Design the outside rose of a door lever set. It covers the door's 54 mm bore and a 60 mm round mark, carries the lever's bearing and stops its turn. Depths count from the visible face; the door starts at 10 mm. A bush fits a 20 mm bore, its 26.4 mm flange sunk 1 mm. A wave washer bears at 12.3 mm. The return spring, 25 mm inside, has legs 3.8 mm apart that squeeze a fixed lug above the axis, 16 to 21 mm out; a tab sweeps 65 degrees either side of it, 23 to 26 mm out. Two lever ears, 8 mm wide and reaching 18.5 mm from the axis, point up and down at 13 to 15.5 mm; stop them at 65 degrees against 600 N each. Two M4 screws, 38 mm apart beside the axis, arrive through 7.6 mm latch holes with tips 20 to 30 mm deep. Room ends at 39.7 mm. Indoors, bright finish, 200,000 a year.

One piece has to be show face, bearing housing, spring seat and end stop, so I make it a zinc die casting, polished and chromed, with the bore reamed. It is 66 mm square, which leaves 3 mm round the old mark.

The boss round the bore is 22.6 mm at its end and 22.9 mm at its root with draft, so the spring can shrink as it winds. The lug beside it is up to 3.8 mm wide, to fill the gap between the legs. The screw bosses sit at the sides, and their flanks are angled so that each ear lies flat on one at 65 degrees.

From these bosses two posts run to 38.2 mm. With the screw tips at 30 mm that leaves 8.2 mm of thread. The posts grow from 7 to 7.4 mm and still pass the latch's holes. Three fins reach 26.6 mm from the axis to centre the rose in the bore. The top stays free for the tab.

CAD program (CadQuery, mm):

```python
"""Outer rose."""

import math
import cadquery as cq

TURN = 65  # of the lever, up and down
ROSE_W, ROSE_D, ROSE_R, ROSE_FLOOR, ROSE_RIM = 66, 10, 2, 3.5, 1.4
RECESS_D, RECESS_DEEP, RECESS_SLOPE = 26.8, 1, 1.5
MARK_D, MARK_H, CORNER_MARK, INNER_MARK = 6.4, 0.2, 25.5, 8  # ejector pads
RIM_LUG_W, RIM_LUG_T, RIM_LUG_TEETH = 9, 1.2, 6
PAD_D, PAD_H = 28, 0.3  # seat that holds the return spring's leg off the floor
BORE_D, ARBOR_D, ARBOR_Z = 20, 22.6, -12.3
POST_X, POST_D, POST_Z, POST_CHAMFER = 19, 7, -38.2, 0.5
BOSS_FROM, BOSS_TO, BOSS_END, BOSS_Z, BOSS_DRAFT = 15, 20.4, 23, -15.3, 0.5  # screw bosses, whose flanks stop the lever
RIB_T, RIB_Z = 2.2, -9.5
PILOT_FROM, PILOT_TO, PILOT_T, PILOT_Z = 22, 26.6, 2.4, -13  # fins that centre the rose in the 54 cross bore
LUG_FROM, LUG_TO = 16.5, 20  # spring lug
SCREW_D = 4
POST_DRILL_D, POST_DRILL_DEEP, POST_TAP_DEEP = 3.3, 24, 21
COIL_WIRE = 1.6
COIL_BEND_R = 2.7
TAB_W = 2 * COIL_BEND_R - COIL_WIRE
STOP_T = 2.5
EAR_W = 8


def tan(degrees):
    return math.tan(math.radians(degrees))


def plane_at(z, x=0, y=0):
    return cq.Workplane("XY", origin=(x, y, z))


def rounded(width, height, radius):
    """A rectangle with rounded corners."""
    return cq.Sketch().rect(width, height).vertices().fillet(radius)


def rim_lug(draft):
    """The corners of the rim lug's section, grown by the draft."""
    y_wide = ROSE_W / 2 - 1
    y_narrow = ROSE_W / 2 - ROSE_RIM - RIM_LUG_T - draft
    wide = (RIM_LUG_W + 1) / 2 + draft / math.sin(math.radians(55))
    narrow = wide - (y_wide - y_narrow) / tan(55)
    return [(-narrow, y_narrow), (narrow, y_narrow), (wide, y_wide), (-wide, y_wide)]


inside = ROSE_W - 2 * ROSE_RIM
rose = (
    plane_at(-ROSE_D)
    .placeSketch(rounded(ROSE_W, ROSE_W, ROSE_R))
    .extrude(ROSE_D, taper=1)
    .faces(">Z").edges().fillet(0.6)
)
hollow = (
    plane_at(-ROSE_D)
    .placeSketch(rounded(inside, inside, ROSE_R))
    .extrude(ROSE_D - ROSE_FLOOR, taper=2)
    .faces(">Z").edges().fillet(0.6)
)
rose = rose.cut(hollow)

# serrated lug under the top rim
rim_lug_h = ROSE_D - ROSE_FLOOR + 0.5
rose = rose.union(
    plane_at(-ROSE_D)
    .polyline(rim_lug(0)).close()
    .workplane(offset=rim_lug_h)
    .polyline(rim_lug(rim_lug_h * tan(2))).close()
    .loft(ruled=True)
)
rose = rose.cut(
    plane_at(-ROSE_D, y=inside / 2 - RIM_LUG_T)
    .rarray(1.2, 1, RIM_LUG_TEETH, 1)
    .polygon(4, 0.5 * math.sqrt(2))
    .extrude(2.5)
)

# arbor of the return spring
arbor_h = -ARBOR_Z - ROSE_FLOOR
rose = rose.union(plane_at(ARBOR_Z).circle(ARBOR_D / 2).extrude(arbor_h, taper=-1))

# lug between its legs
rose = rose.union(
    plane_at(ARBOR_Z, y=(LUG_FROM + LUG_TO) / 2)
    .placeSketch(rounded(TAB_W - 2 * arbor_h * tan(BOSS_DRAFT), LUG_TO - LUG_FROM, 0.5))
    .extrude(arbor_h, taper=-BOSS_DRAFT)
)

# screw bosses; at the end of the turn each ear of the stop plate lies on a flank
flank = (EAR_W / 2 + STOP_T * tan(BOSS_DRAFT)) / math.sin(math.radians(TURN))
y_from, y_to = (x / tan(TURN) - flank for x in (BOSS_FROM, BOSS_TO))
boss_outline = (
    cq.Sketch()
    .polygon([
        (BOSS_FROM, -y_from), (BOSS_TO, -y_to), (BOSS_END, -RIB_T),
        (BOSS_END, RIB_T), (BOSS_TO, y_to), (BOSS_FROM, y_from),
        (BOSS_FROM, -y_from),
    ])
    .vertices("<X").fillet(0.6).reset()
    .vertices(">X").fillet(2).reset()
    .vertices(">Y or <Y").fillet(1.5).reset()
)
boss = plane_at(BOSS_Z).placeSketch(boss_outline).extrude(-BOSS_Z - ROSE_FLOOR, taper=-BOSS_DRAFT)
rose = rose.union(boss).union(boss.mirror("YZ"))

# roots of the arbor, the lug and the bosses on the floor
rose = rose.edges(
    cq.selectors.BoxSelector((-25, -25, -ROSE_FLOOR - 0.05), (25, 25, -ROSE_FLOOR + 0.05))
).fillet(0.6)

# ribs from the bosses to the rim
rib_l = ROSE_W / 2 - POST_X - 1
rose = rose.union(
    plane_at(RIB_Z)
    .pushPoints([(-POST_X - rib_l / 2, 0), (POST_X + rib_l / 2, 0)])
    .rect(rib_l, RIB_T)
    .extrude(-RIB_Z - ROSE_FLOOR, taper=-2)
)

# pilots at both sides and below
pilot = (
    plane_at(PILOT_Z, x=(PILOT_FROM + PILOT_TO) / 2)
    .placeSketch(rounded(PILOT_TO - PILOT_FROM, PILOT_T, 1))
    .extrude(-PILOT_Z - ROSE_FLOOR, taper=-2)
)
for angle in (0, 180, 270):
    rose = rose.union(pilot.rotate((0, 0, 0), (0, 0, 1), angle))

# spring seat and ejector pads
rose = rose.union(plane_at(-ROSE_FLOOR).circle(PAD_D / 2).extrude(-PAD_H))
marks = [(x, y) for x in (-CORNER_MARK, CORNER_MARK) for y in (-CORNER_MARK, CORNER_MARK)]
marks += [(-POST_X, INNER_MARK), (POST_X, INNER_MARK)]
rose = rose.union(plane_at(-ROSE_FLOOR).pushPoints(marks).circle(MARK_D / 2).extrude(-MARK_H))

# bore and recess for the bush
rim = (RECESS_D - BORE_D) / 2 * tan(RECESS_SLOPE) - RECESS_DEEP
rose = rose.cut(
    cq.Workplane("XZ")
    .polyline([
        (0, 0), (0, ARBOR_Z), (BORE_D / 2, ARBOR_Z), (BORE_D / 2, -RECESS_DEEP),
        (RECESS_D / 2, rim), (RECESS_D / 2, 0),
    ])
    .close()
    .revolve(360, (0, 0, 0), (0, 1, 0))
)

# posts
rose = rose.union(
    plane_at(POST_Z)
    .pushPoints([(-POST_X, 0), (POST_X, 0)])
    .circle(POST_D / 2)
    .extrude(BOSS_Z - POST_Z, taper=-0.5)
)
rose = rose.faces("<Z").edges().chamfer(POST_CHAMFER)

# tapped holes, with the drill's point
post_hole = (
    cq.Workplane("XZ", origin=(0, 0, POST_Z))
    .polyline([
        (0, 0), (SCREW_D / 2, 0), (SCREW_D / 2, POST_TAP_DEEP),
        (POST_DRILL_D / 2, POST_TAP_DEEP), (POST_DRILL_D / 2, POST_DRILL_DEEP),
        (0, POST_DRILL_DEEP + 0.3 * POST_DRILL_D),
    ])
    .close()
    .revolve(360, (0, 0, 0), (0, 1, 0))
)
for x in (-POST_X, POST_X):
    rose = rose.cut(post_hole.translate((x, 0, 0)))

result = rose
```
